At the front, a pool robot's caddy stands on two short supports, and the robot's underside rests on top of the same two.

Heights are from the floor. The robot's underside is at 73 mm. A 4 mm thick rubber pad goes under the support and another on top; each has a plug that is pressed into a bore of 27.2 mm. A horizontal frame rail, 25 mm in diameter with its axis at height 44, arrives from the rear and ends 5 mm short of the support's axis. It is to be joined there permanently. Parked with a full robot, each support carries about 120 N to the floor, and more when the robot is set down hard. Floors are wet and chlorinated. 6,000 a year.

The pads' plugs ask for a 27.2 mm bore at both ends, and a 30 × 1.4 mm tube has it. Less the two pads of 4 mm, the 73 mm height leaves a tube 65 mm long, sawn square.

The rail has to end inside the tube, so one wall is opened with a 25.3 mm hole centred 40 mm above the lower end. The far wall stays whole. The rail enters 10 mm and is welded round the hole's edge, which locates it better than a butt joint against a curved wall. A hole exactly as wide as the rail would have no play, and many rails wouldn't go in. The extra 0.3 mm costs the section below only 1 mm².

The hole takes about a third of the section and leaves 82 mm². At 120 N that is 1.5 MPa, so hard landings don't matter either. Mild steel S235 welds easily and is powder coated against the wet. The pads close both ends.

The model, in build123d:

```python
"""Leg. z = 0 is the tube's lower end, 4 mm above the floor; the rail comes in from +y."""

import math
from functools import cache
from build123d import *

WALL = 3
DRAFT = 1
AXLE_Z = 108
RIM = -32
POST_D = 30
POST_T = 1.4
BEAM_Z = 44
RAIL_D = 25
CUT = Mode.SUBTRACT
XZ = Plane.XZ


def slope(degrees):
    return math.tan(math.radians(degrees))


def pegs(plane, places, d, start, end, draft=DRAFT):
    """Round bosses or holes of diameter d at start."""
    frames = [Plane(plane.from_local_coords((*p, start)), x_dir=plane.x_dir, z_dir=plane.z_dir * math.copysign(1, end - start)) for p in places]
    high = abs(end - start)
    return [Solid.make_cone(d / 2, d / 2 - high * slope(draft), high, f) if draft else Solid.make_cylinder(d / 2, high, f) for f in frames]


def peg(plane, at, *sizes):
    return pegs(plane, [at], *sizes)[0]


def plain_tube(d, bore, length):
    with BuildPart() as part:
        with BuildSketch():
            Circle(d / 2)
            Circle(bore / 2, mode=CUT)
        extrude(amount=length)
    return part.part


FOOT_H = 4
SEAT_Z = AXLE_Z + RIM - WALL  # the robot's underside, from the floor


@cache
def make_leg():
    with BuildPart() as part:
        add(plain_tube(POST_D, POST_D - 2 * POST_T, SEAT_Z - 2 * FOOT_H))
        add(peg(XZ, (0, BEAM_Z - FOOT_H), RAIL_D + 0.3, 0, -POST_D, 0), mode=CUT)  # with play, so that the rail goes in
    return part.part


result = make_leg()
```
